A switch's snap mechanism needs a carrier above the live blades. Measure from the axle's axis, x along the box, and from the chassis flanges' top, which has M4 threads at x ±20, y ±85 mm. Axle and post each have an 8 mm tail to be riveted into the carrier. The spring's post stands at x −110; the spring pushes it from the axle with 262 N, 13.1 mm up. A lock cup with a 14 mm neck sits 30 mm out at 5°. A 25 mm wide fork hangs through at +y, 53 to 64 mm out, swinging ±13.5°. A 16 mm finger hangs through at −y, 24 to 31 mm out, swinging ±45°; its toe reaches 42 mm, runs 1.5 mm below the flanges' top and may rise only within 8° of off, at −135°. A 7 mm padlock shackle must be held at x 37, y −69, 40.5 mm up, against 200 N square to the −45° line. Yearly need: 3,000.

One plate carries axle, post and lock cup, so the spring's 262 N closes within it. It is laser cut from 2.66 mm S355, bent once and zinc plated, which needs no dies.

The plate narrows toward the post. There the spring bends it with 262 N × 11.8 mm = 3.1 N·m, about 125 MPa across the post's hole.

Fork and finger pass through curved slots, 12.5 and 11 mm wide. A window 23.4 mm wide opens off the finger's slot at the off position. It lets the 16 mm toe rise there, and everywhere else the plate holds the toe down.

The padlock's eye is a tab, 22 mm wide, bent up from the same plate, with an 8 mm hole for the 7 mm shackle. A pull of 200 N × 39 mm = 7.8 N·m puts about 300 MPa in its root. S235 would yield, and S355 does not. The bend has a 4 mm inner radius to suit that steel.

The model, in build123d:

```python
"""Bridge. About the axle. The finger's toe leaves its slot only near off. The hasp stands out through the cover, so one padlock holds handle and cover."""

from math import cos, radians, sin
from build123d import *

G12 = 2.66
G10 = 3.42
S355_BEND = {G12: 4, G10: 6.5}  # inner radii by the gauge
M4_CLEAR = 4.5
PLAY = 0.2
LEG_W = 64
BRIDGE_Z = 85.5
BRIDGE_SCREWS = [(x, y) for x in (-20, 20) for y in (-85, 85)]
TURN = 90
SWING = 21
OVERRUN = 3  # of the fork, past each end of its swing
FORK_R = 61
ANCHOR = 110
FINGER_R, FINGER_W, TOE_R, TOE_GAP, TOE_FREE = 24, 16, 42, 1.5, 6  # for TOE_FREE degrees from off the toe clears its window's sides by TOE_GAP; beyond 8 degrees the plate holds it
LOCK_R = 30
LOCK_ANGLE = 5
LOCK_D = 11
CUP_L = 17
HANDLE_W = 26
HASP_X, HASP_W, HASP_GAP, PADLOCK_Z, PADLOCK_D = 75, 22, 3, 126, 8  # along the handle at off
HASP_Y = HANDLE_W / 2 + 2 * G12 + HASP_GAP
HASP_ROOT = HASP_Y + G12 + S355_BEND[G12]
AXLE_TAIL = (8, G12)
CUP = (LOCK_D + PLAY, (17.462, CUP_L), (14, G12))


def polar(r, angle):
    return r * cos(radians(angle)), r * sin(radians(angle))


AT_OFF = Rot(0, 0, -TURN / 2)  # the handle


def strip(corners, t, radii=None):
    """The section of a bent strip, from the corners of its middle line; inner radii of one thickness unless given."""
    with BuildSketch() as section:
        for side in (Side.LEFT, Side.RIGHT):
            with BuildLine():
                FilletPolyline(*corners, radius=[r + t / 2 for r in radii or [t] * (len(corners) - 2)])
                offset(amount=t / 2, side=side)
            make_face()
    return section.sketch


def flange(a, b, t, height, lip=0, radius=None):
    """A flange bent up to the right of the edge a-b of a plate on z = 0, with an outward lip if given; inner radii of one thickness unless given."""
    along, radius = Vector(b) - Vector(a), radius or t
    wall = radius + t / 2
    top = [(wall, height - t / 2), (radius + lip, height - t / 2)] if lip else [(wall, height)]
    with BuildPart() as part:
        with BuildSketch(Plane(Vector(a), x_dir=along.cross(Vector(0, 0, 1)), z_dir=-along)):
            add(strip([(-1, t / 2), (wall, t / 2), *top], t, [radius] * len(top)))
        extrude(amount=-along.length)
    return part.part


def arc_slot(r, middle, half_angle, width):
    with BuildSketch() as slot:
        with BuildLine(mode=Mode.PRIVATE):
            path = CenterArc((0, 0), r, middle - half_angle, 2 * half_angle)
        SlotArc(path, width)
    return slot.sketch


leg, hasp = LEG_W / 2, [(HASP_X + s * HASP_W / 2, -HASP_ROOT) for s in (1, -1)]
outer, inner = [(AT_OFF * Pos(x + margin, y)).position for (x, y), margin in zip(hasp, (4, -3))]
right = [(outer.X, -92), (outer.X, outer.Y), (inner.X, inner.Y), (40, inner.Y + 40 - inner.X), (40, 66), (leg, 74), (leg, 92)]
left = [(-leg, 92), (-leg, 70), (-50, 45), (-50, 22), (-ANCHOR - 12, 13)]
with BuildPart() as bridge:
    with BuildSketch() as outline:
        Polygon(*right, *left, *[(x, -y) for x, y in reversed(left)], align=None)
        fillet(outline.vertices(), 2.5)
        add(arc_slot(FORK_R - 2.5, 90, SWING / 2 + OVERRUN + 11.5, 12.5), mode=Mode.SUBTRACT)
        add(arc_slot(FINGER_R + 4, -90, TURN / 2 + 16, 11), mode=Mode.SUBTRACT)
        with Locations(AT_OFF * Rot(0, 0, TOE_FREE / 2 - 90) * Pos(TOE_R - 7, 0)):
            RectangleRounded(19, FINGER_W + TOE_R * radians(TOE_FREE) + 2 * TOE_GAP, 1.5, mode=Mode.SUBTRACT)
        with Locations((0, 0), (-ANCHOR, 0)):
            Circle(AXLE_TAIL[0] / 2 + 0.05, mode=Mode.SUBTRACT)
        with Locations(polar(LOCK_R, LOCK_ANGLE)):
            Circle(CUP[2][0] / 2 + 0.05, mode=Mode.SUBTRACT)
        with Locations(BRIDGE_SCREWS):
            Circle(M4_CLEAR / 2, mode=Mode.SUBTRACT)
    extrude(amount=G12)
    with Locations(AT_OFF):
        add(flange(*hasp, G12, PADLOCK_Z + 9 - BRIDGE_Z, radius=S355_BEND[G12]))
        with Locations(Plane.XZ), Locations((HASP_X, PADLOCK_Z - BRIDGE_Z)):
            Hole(PADLOCK_D / 2)

result = bridge.part
```
